- Supports one end of a 45 mm carrier pin, on which a demolition cutter hangs from an excavator arm.
- Datum: inner face of the bracket's side plate. That plate is 12.7 mm thick S355 with a 76.4 mm hole.
- The excavator arm's side lies 15 mm inward of the datum, and nothing may stand further in.
- The pin is pushed in by hand on site, from either end, and must line up with a second support across the bracket.
- Load: about 90 kN radially, in any direction, with shocks.
- Mud and concrete dust; the pin is greased when fitted.
- 300 a year.

The side plate alone would carry the pin on 12.7 mm: 90,000/(45 × 12.7) = 157 MPa, with shocks. A boss 37 mm long has 33 mm of bore between its lead-ins, and the pressure falls to 61 MPa.

It is a round part to be welded to S355, so I turn it from the same steel. The outside is 76 mm, which leaves 15.5 mm of wall round the pin and slips into the plate's hole. A collar of 86 mm stops against the plate's inner face. It sets the boss 15 mm inward, just to the arm's side, and takes the inward weld. A tapered back would leave a rim only 1 mm high, too low for a 5 mm fillet weld, so the collar keeps its 86 mm over its full 6 mm.

The outer end stands 9.3 mm proud of the plate, which leaves room for a weld there too. Both mouths of the bore have 3 mm chamfers so that the pin finds its way in. The bore is finished in line with its partner after welding, since the weld shrinks it. The pin's own 45 mm would leave no metal for that cut and no play for a pin pushed in by hand. So I turn it to 43 mm before welding, and it is finished to 45.2 mm after, which leaves 1.9 mm of each chamfer for the pin.

The part in FreeCAD (millimetres):

```python
"""Pin boss. Z = 0 is its end at the excavator arm, and Z points outward; the datum, the plate's inner face, lies at Z = 15."""

import FreeCAD as App
import Part
from FreeCAD import Vector

BORE_D, BORE_CHAMFER = 43, 3  # as turned; finished to 45.2 after welding, for the 45 mm pin
BOSS_D = 76
BOSS_IN = 15
PIN_BOSS_L = 37


def section(outside, inside):
    """Half the section of a turned piece along Z."""
    points = [Vector(d / 2, 0, z) for d, z in outside + inside[::-1]]
    return Part.Face(Part.makePolygon(points + points[:1]))


def lead_in(d, length, by):
    """The outline of a bore with a chamfer at each mouth."""
    return [(d + 2 * by, 0), (d, by), (d, length - by), (d + 2 * by, length)]


def boss_outline(length):
    return [(BOSS_D - 2, 0), (BOSS_D, 1), (BOSS_D, BOSS_IN - 6), (BOSS_D + 10, BOSS_IN - 6), (BOSS_D + 10, BOSS_IN), (BOSS_D, BOSS_IN), (BOSS_D, length - 1), (BOSS_D - 2, length)]


profile = section(boss_outline(PIN_BOSS_L), lead_in(BORE_D, PIN_BOSS_L, BORE_CHAMFER))
boss = profile.revolve(Vector(0, 0, 0), Vector(0, 0, 1), 360)

result = boss
Part.show(result)
```
